In a drill press vise this spindle turns in a fixed Tr14 x 3 right-hand thread, 11 mm in bore, and moves a jaw 76 mm. Measured from its jaw end, the threaded boss spans 100 to 118 mm when closed and 24 to 42 mm when open; the jaw has a 10 mm blind socket, 16.5 mm deep, and a steel horseshoe with a 6.5 mm notch that stays between 4.5 and 9.5 mm and may take only the return pull, while at the other end a handle with a tongue 4.3 mm thick and 9.5 mm wide, rounded about a 3 mm rivet, must fold 90° to either side. It carries 4.5 kN of push, 4.3 kN of pull and 9 N m among chips and oil, goes in through the boss from outside, and is made 20,000 times a year.

The screw's two ends work hardest. To enter the 10 mm socket the tip is 9.7 mm, and the neck that the horseshoe straddles is 6 mm, so it sees 4,500 / 28.3 = 159 MPa. The fork at the other end takes the full torque in its cheeks. Quenched and tempered 42CrMo4 bar covers both; it is turned, threaded, milled and plated.

- **Collar and neck:** 4 mm and 6.5 mm long. This leaves the horseshoe 0.5 mm in front and 1 mm behind, so the end face takes the push, even when worn.
- **Thread:** it runs from beside the head to the plain tip, enough for both ends of the travel.
- **Fork:** 4.5 mm wide and 9.5 mm deep in a 12 mm head. The rivet is 4 mm from the end, so the tongue's 4.8 mm radius clears the floor by 0.7 mm.
- **Spot faces:** 10.8 mm apart, to seat the rivet's heads.

The part in CadQuery (millimetres):

```python
"""Lead screw. Z runs from the handle's end; the jaw end is at z = 142.5."""

from math import radians, tan
import cadquery as cq

DRAFT = 3
SOCKET_D = 10
THREAD_D, PITCH, THREAD_ANGLE = 14, 3, 30
ROOT_D = 10.5
ROOT_W = 1.06  # floor width of the thread's groove, here and in the boss, for 0.2 of backlash
HEAD_D, HEAD_L, THREAD_END, SCREW_L, CHAMFER = 12, 21, 119, 142.5, 0.5
RUN_OUT, TURNS = 21.5, 33  # where the thread's groove ends by the head, and its turns from there
TIP_D = SOCKET_D - 0.3
COLLAR_L, NECK_D, NECK_L = 4, 6, 6.5  # ring groove; its end play keeps the clamping thrust off the retainer
FORK_W, FORK_DEPTH = 4.5, 9.5
RIVET_HOLE = 3.1
RIVET_Z = 4
RIVET_GRIP = 10.8
SPOT_D = 5.5


def lean(height, angle=DRAFT):
    return height * tan(radians(angle))


def thread_groove(floor_d, mouth_d, start, turns):
    """The turns of a trapezoidal groove about Z, which begins on +X at z = start."""
    mouth_w = ROOT_W + lean(abs(mouth_d - floor_d), THREAD_ANGLE / 2)
    corners = [(floor_d, -ROOT_W), (mouth_d, -mouth_w), (mouth_d, mouth_w), (floor_d, ROOT_W)]
    helix = cq.Wire.makeHelix(PITCH, PITCH, floor_d / 2)
    turn = (
        cq.Workplane("XZ")
        .polyline([(d / 2, w / 2) for d, w in corners])
        .close()
        .sweep(helix, isFrenet=True)
    )
    return [turn.translate((0, 0, start + k * PITCH)) for k in range(turns)]


head, crest, tip = HEAD_D / 2, THREAD_D / 2, TIP_D / 2
neck = SCREW_L - COLLAR_L
groove = thread_groove(ROOT_D, THREAD_D + 0.4, RUN_OUT, TURNS)

screw = (
    cq.Workplane("XZ")
    .polyline([
        (0, 0), (head - CHAMFER, 0), (head, CHAMFER), (head, HEAD_L), (crest, HEAD_L + crest - head),
        (crest, THREAD_END - crest + tip), (tip, THREAD_END), (tip, neck - NECK_L), (NECK_D / 2, neck - NECK_L),
        (NECK_D / 2, neck), (tip, neck), (tip, SCREW_L - CHAMFER), (tip - CHAMFER, SCREW_L), (0, SCREW_L),
    ])
    .close()
    .revolve(360, (0, 0, 0), (0, 1, 0))
)

fork = cq.Workplane("XY").rect(THREAD_D, FORK_W).extrude(FORK_DEPTH)
screw = screw.cut(fork)

rivet = cq.Workplane("XZ", origin=(0, 0, RIVET_Z))
screw = screw.cut(rivet.circle(RIVET_HOLE / 2).extrude(THREAD_D, both=True))

# spot faces
spot = (
    cq.Workplane("XZ", origin=(0, 0, RIVET_Z))
    .workplane(offset=RIVET_GRIP / 2)
    .circle(SPOT_D / 2)
    .extrude(head)
)
screw = screw.cut(spot).cut(spot.mirror("XZ"))

for turn in groove:
    screw = screw.cut(turn)

result = screw
```
